Four of these blades fly on each quadcopter, two on each rotor that turns anticlockwise seen from above, so 800,000 are needed a year. A blade swings freely on a screw 4.4 mm from the rotor's axis, with a 2.2 mm shoulder 4.4 mm long and a head 3.8 mm across and 0.9 mm high; the opposite blade's screw is 8.8 mm away, and nothing may reach beyond 66 mm from the rotor's axis. Each blade gives 0.22 N of lift in hover at 6,500 rpm and 0.44 N at 9,300 rpm. It must give way when it strikes something, and a customer must be able to tell it from the blade of the opposite hand.

Lift for little power calls for a long blade, so the tip lies 58 mm from the pivot, 62.4 mm from the rotor's axis. The chord is widest about a third of the way out, at nearly 17 mm. The pitch falls from about 19° a quarter of the way out to 10° near the tip, because the outer part moves faster.

At 9,300 rpm a blade of about 1.1 g, centred some 29 mm from the axis, pulls with 0.0011 x 974² x 0.029 = 30 N. Just outside the 5.8 mm boss the root is about 4.5 mm wide and 1.5 mm thick, so the pull alone gives about 5 MPa there. Bending adds more: 0.44 N of lift, centred some 36 mm further out, gives 16 N mm, and the pull, whose line runs about 1 mm below the middle of the root, gives 30 N mm the same way. With a section modulus of 4.5 x 1.5² / 6 = 1.7 mm³ that makes 46 / 1.7 = 27 MPa, so about 32 MPa in all, a third of the roughly 100 MPa that moist nylon with 30% glass bears. The screw's head sinks into the boss and leaves 0.25 mm of float, so the blade swings freely.

Glass-filled nylon keeps the thin section stiff. Gating the mould at the boss lays the fibres along the span. The trailing edge is 0.4 mm thick, and the section stays full far aft so that it fills. One raised pip marks the hand.

CAD program (build123d, mm):

```python
"""Blade A. The origin lies on the axis of the blade's screw, 4.4 mm from the rotor's axis, at the underside of the boss; the blade runs out along +x, its leading edge toward +y, and z points up."""

import math
from build123d import *

RIB_DRAFT = 0.8
PIP_D = 1.4
PIP_H = 0.25
PIP_PITCH = 2.2
BOSS_D = 5.8
BOSS_H = 5.3
PIVOT_D = 2.2
PIVOT_HEAD_D = 3.8
PIVOT_HEAD_H = 0.9
BLADE_ROWS = [
    (1.7, 1.7, -2.0, -1.7, -2.7, 1.5),
    (4.5, 3.0, -1.6, -3.2, -3.1, 1.45),
    (9, 5.4, -0.9, -6.0, -4.5, 1.35),
    (15, 6.6, -0.6, -8.2, -5.7, 1.25),
    (21, 6.6, -0.9, -9.2, -6.0, 1.2),
    (31, 6.0, -1.6, -9.1, -5.8, 1.1),
    (42, 4.9, -2.3, -7.7, -5.2, 1.05),
    (52, 3.3, -3.0, -5.3, -4.5, 1.0),
    (56.5, 2.3, -3.3, -3.9, -4.2, 0.95),
    (58, 0.9, -3.5, -2.6, -4.0, 0.95),
]
BLADE_EDGE, BLADE_CAMBER = 0.4, 0.045  # thickness of the trailing edge; camber as a share of the chord
BLADE_CHORD = (0, 0.02, 0.07, 0.17, 0.4, 0.7, 0.88, 1)  # places along the chord, from the round nose
BLADE_FULLNESS = (0, 0.55, 0.9, 1, 1, 1, 0.88, 0)  # the thickness there, as a share; it is kept up far aft so that the mould fills
BLADE_PIP_X = 6.4


def pin(at, d, z0, z1, draft=RIB_DRAFT, plane=Plane.XY):
    """A round boss or core pin of diameter d at z0 that narrows toward z1."""
    foot = Plane(plane.from_local_coords((*at[:2], z0)), x_dir=plane.x_dir, z_dir=plane.z_dir * (z1 - z0))
    if not draft:
        return Solid.make_cylinder(d / 2, abs(z1 - z0), foot)
    return Solid.make_cone(d / 2, d / 2 - abs(z1 - z0) * math.tan(math.radians(draft)), abs(z1 - z0), foot)


def between(rows, at):
    """The row at a place between the given ones, on curves that never overshoot them."""
    k = max(0, min(len(rows) - 2, sum(r[0] <= at for r in rows) - 1))
    h = rows[k + 1][0] - rows[k][0]
    t = (at - rows[k][0]) / h

    def slope(j, i):
        p, q = ((rows[m + 1][i] - rows[m][i]) / (rows[m + 1][0] - rows[m][0]) for m in (max(j - 1, 0), min(j, len(rows) - 2)))
        return 2 * p * q / (p + q) if p * q > 0 else 0

    return [(1 + 2 * t) * (1 - t) ** 2 * rows[k][i] + t * (1 - t) ** 2 * h * slope(k, i) + t * t * (3 - 2 * t) * rows[k + 1][i] + t * t * (t - 1) * h * slope(k + 1, i) for i in range(1, len(rows[0]))]


def pips(x, y, z, turn):
    """The hand of a rotor: one pip if it turns anticlockwise, else two in a row along x."""
    return [pin((x + dx, y), PIP_D, z(x + dx) - 0.35, z(x + dx) + PIP_H, 15) for dx in ((0,) if turn > 0 else (-PIP_PITCH / 2, PIP_PITCH / 2))]


def blade_stations():
    span = BLADE_ROWS[-2][0] - BLADE_ROWS[0][0]
    return [BLADE_ROWS[0][0] + span * k / 18 for k in range(19)] + [BLADE_ROWS[-1][0]]


def blade_line(x, share):
    """Points along the chord at x: the camber line, raised by a share of the thickness."""
    lead_y, lead_z, trail_y, trail_z, thick = between(BLADE_ROWS, x)
    points = []
    for t, fullness in zip(BLADE_CHORD, BLADE_FULLNESS):
        section = max(thick * fullness, BLADE_EDGE * t)
        camber = BLADE_CAMBER * (lead_y - trail_y) * 4 * t * (1 - t)
        points.append(Vector(x, lead_y + (trail_y - lead_y) * t, BOSS_H + lead_z + (trail_z - lead_z) * t + camber + share * section))
    return points


def blade_section(x):
    """An aerofoil: one curve from the trailing edge over the back, round the nose and along the face."""
    back, face = blade_line(x, 0.5), blade_line(x, -0.5)
    steps = [-math.sqrt(t) for t in BLADE_CHORD[:0:-1]] + [math.sqrt(t) for t in BLADE_CHORD]
    return Wire([Edge.make_spline(back[:0:-1] + face, parameters=steps), Edge.make_line(face[-1], back[-1])])


turn = 1

crest = lambda x: blade_line(x, 0.5)[4]
with BuildPart() as blade:
    with BuildSketch(Plane.XZ):
        Polygon((0, 0), (BOSS_D / 2 - 0.1, 0), (BOSS_D / 2, BOSS_H - 2.35), (BOSS_D / 2 - 0.05, BOSS_H - 0.25), (BOSS_D / 2 - 0.3, BOSS_H), (0, BOSS_H), align=None)
    revolve(axis=Axis.Z)
    add(Solid.make_loft([blade_section(x) for x in blade_stations()]))
    add(pips(BLADE_PIP_X, crest(BLADE_PIP_X).Y, lambda x: crest(x).Z, turn))
    with Locations((0, 0, BOSS_H)):
        CounterBoreHole(PIVOT_D / 2 + 0.1, PIVOT_HEAD_D / 2 + 0.15, PIVOT_HEAD_H + 0.25)

result = blade.part
```
